Design the endless track for a robot's flipper, a swinging arm that helps it up stairs.

- It runs round a driven wheel of 105 mm radius and an idler of 43 mm, 228 mm apart. For fitting, the idler comes 10 mm closer.
- Both wheels have a groove 15 mm wide in their middle. In the driven wheel's groove are 47 tooth gaps, each 9.2 mm wide at the rim and 5.4 mm wide 6 mm below it.
- A bought endless aramid ply takes the pull: 24 mm wide, 1.5 mm thick and 964 mm long. It must lie inside the track, its middle 4.15 mm above the rims.
- Pull: up to 385 N.
- On level ground the robot stands on larger tracks, 120 mm below the driven wheel's axis. This track must stay clear of the floor there.
- Room: 25 mm to each side of the middle.
- Stair edges, grit, rain. Forty a year.

Stair edges ask for grip and tear strength, which points to natural rubber. It is pressed and cured in one piece round the ply, so there is no joint to open. Under 385 N the ply sees 385 / (24 × 1.5) = 11 MPa.

The tooth count follows from the ply, whose length doesn't change. On the driven wheel one pitch is 2π × 109.15 / 47 = 14.59 mm, and 964 / 66 = 14.61 mm, so 66 inner teeth fit. They are 6 mm high and 13 mm wide, with 1 mm of play to each side in the groove. At 4.2 mm across the tip they have about 0.6 mm to each flank of the gap.

The track is 30 mm wide, so 3 mm of rubber covers each edge of the ply. A 9 mm carcass and 47 lugs of 4 mm bring it to 118 mm from the axis, 2 mm clear of the floor. Small notches in the sides are left by the mould's pins, twelve a side, that hold the ply. They are 3 mm deep and bare the ply's edge, so each is filled with self-curing rubber after moulding, to keep out rain and grit.

CAD program (build123d, mm):

```python
"""Flipper track."""

import math
from build123d import *

FLIPPER_LENGTH, FLIPPER_UP = 228, 32
FLIPPER_ANGLE = 180 - FLIPPER_UP
FRONT_ANGLE = 102
WHEEL_R = 105
TIP_R = 43
WHEEL_TEETH, TOOTH_H, TOOTH_W = 47, 6, 13
FLIPPER_TRACK = dict(width=30, carcass=9, lug=(11, 9, 4), lugs=47, teeth=66)
CORD_T, CORD_COVER, CORD_EDGE = 1.5, 3.4, 3  # rubber under the cord ply and beside it
CORD_PINS, CORD_PIN_W = 12, 4  # the mould's pins that hold the ply leave small marks in the track's sides
CORD_LINE = CORD_COVER + CORD_T / 2


def polar(r, angle):
    return r * math.cos(math.radians(angle)), r * math.sin(math.radians(angle))


def outline_face(corners):
    """The face inside corners (x, y), (x, y, radius) or (x, y, -chamfer)."""
    points, ends, edges = [Vector(c[0], c[1]) for c in corners], [], []
    for k, p in enumerate(points):
        size = corners[k][2] if len(corners[k]) > 2 else 0
        back, on = (points[k - 1] - p).normalized(), (points[(k + 1) % len(points)] - p).normalized()
        half = math.radians(back.get_angle(on)) / 2
        cut = size / math.tan(half) if size > 0 else -size
        middle = p + (back + on).normalized() * (size / math.sin(half) - size) if size > 0 else None
        ends.append((p + back * cut, middle, p + on * cut))
    for (a, middle, b), following in zip(ends, ends[1:] + ends[:1]):
        if (a - b).length > 1e-6:
            edges.append(Edge.make_line(a, b) if middle is None else Edge.make_three_point_arc(a, middle, b))
        if (following[0] - b).length > 1e-6:
            edges.append(Edge.make_line(b, following[0]))
    face = Face(Wire(edges))
    return face if face.normal_at().Z > 0 else -face


class Outline(BaseSketchObject):
    """A sketch object from corners, each sharp, rounded or chamfered."""

    _applies_to = [BuildSketch._tag]

    def __init__(self, corners, mode=Mode.ADD):
        super().__init__(outline_face(corners), 0, None, mode)


def mirrored(half):
    """Corners above the x axis, followed by their images below it."""
    return [*half, *[(c[0], -c[1], *c[2:]) for c in reversed(half)]]


class Wrap:
    """The way of a belt round two wheels, the first at the origin and the second on +x, counted in teeth."""

    def __init__(self, r0, r1, centres, teeth0, teeth, teeth1=None):
        self.r0, self.r1, self.centres, self.teeth = r0, r1, centres, teeth
        self.leave = math.degrees(math.acos((r0 - r1) / centres))
        self.step0, self.step1 = 360 / teeth0, 360 / (teeth1 or teeth0 * r1 / r0)
        self.on0, self.on1 = (360 - 2 * self.leave) / self.step0, 2 * self.leave / self.step1
        self.run = (teeth - self.on0 - self.on1) / 2

    def at(self, n):
        """x, y and the outward direction, n teeth on from where the belt meets the first wheel."""
        n %= self.teeth
        turn = self.leave + n * self.step0
        if n <= self.on0:
            return (*polar(self.r0, turn), turn)
        n -= self.on0
        if self.run <= n <= self.run + self.on1:
            turn = (n - self.run) * self.step1 - self.leave
            x, y = polar(self.r1, turn)
            return x + self.centres, y, turn
        share, turn = (n / self.run, -self.leave) if n < self.run else ((self.teeth - self.on0 - n) / self.run, self.leave)
        x, y = polar(self.r0 + share * (self.r1 - self.r0), turn)
        return x + share * self.centres, y, turn

    def places(self, count, gap_angle=0):
        """Even places along it, the first in a tooth gap of the first wheel, which has one at gap_angle."""
        first = (gap_angle - self.leave) / self.step0 % 1
        return [Location((x, y), turn) for x, y, turn in (self.at(first + k * self.teeth / count) for k in range(count))]

    def far_gap(self, gap_angle):
        """The angle of a tooth gap of the second wheel."""
        return self.at((gap_angle - self.leave) / self.step0 % 1 + round(self.on0 + self.run + self.on1 / 2))[2]

    def face(self, grow):
        (x0, y0), (x1, y1) = polar(self.r0 + grow, self.leave), polar(self.r1 + grow, self.leave)
        a, b, c, d = (x0, y0), (x0, -y0), (self.centres + x1, -y1), (self.centres + x1, y1)
        return Face(Wire([Edge.make_three_point_arc(a, (-self.r0 - grow, 0), b), Edge.make_line(b, c),
                          Edge.make_three_point_arc(c, (self.centres + self.r1 + grow, 0), d), Edge.make_line(d, a)]))


FLIPPER_WRAP = Wrap(WHEEL_R, TIP_R, FLIPPER_LENGTH, WHEEL_TEETH, FLIPPER_TRACK["teeth"], WHEEL_TEETH * (TIP_R + CORD_LINE) / (WHEEL_R + CORD_LINE))


def cord_ply(wrap, width):
    """The aramid ply that carries a track's pull. It lies in the middle of the carcass, with rubber all round it except at the marks of the mould's pins."""
    with BuildPart() as ply:
        with BuildSketch():
            add(wrap.face(CORD_COVER + CORD_T))
            add(wrap.face(CORD_COVER), mode=Mode.SUBTRACT)
        extrude(amount=width / 2 - CORD_EDGE, both=True)
    return ply.part


def make_flipper_cord():
    return cord_ply(FLIPPER_WRAP, FLIPPER_TRACK["width"])


def rubber_track(wrap, gap_angle, cord, width, carcass, lug, lugs, teeth, spine=0):
    foot, top, high = lug
    with BuildPart() as track:
        with BuildSketch():
            add(wrap.face(carcass))
            with Locations(*wrap.places(lugs, gap_angle)):
                Outline(mirrored([(carcass - 2, foot / 2 + 0.5), (carcass + high, top / 2)]))
            add(wrap.face(0), mode=Mode.SUBTRACT)
        extrude(amount=width / 2, both=True)
        with BuildSketch():  # inner teeth that drive and guide it
            with Locations(*wrap.places(teeth, gap_angle)):
                Outline(mirrored([(-TOOTH_H, 2.1), (1.5, 4.4)]))
        extrude(amount=TOOTH_W / 2, both=True)
        if spine:
            with BuildSketch():
                add(wrap.face(carcass + high - 2))
                add(wrap.face(carcass - 1), mode=Mode.SUBTRACT)
            extrude(amount=spine / 2, both=True)
        add(cord, mode=Mode.SUBTRACT)
        with BuildSketch():
            with Locations(*wrap.places(CORD_PINS, gap_angle)):
                Outline(mirrored([(CORD_COVER + 0.2, CORD_PIN_W / 2), (CORD_COVER + CORD_T - 0.2, CORD_PIN_W / 2)]))
        extrude(amount=width / 2, both=True, mode=Mode.SUBTRACT)
    return track.part


result = rubber_track(FLIPPER_WRAP, FRONT_ANGLE - FLIPPER_ANGLE, make_flipper_cord(), **FLIPPER_TRACK)
```
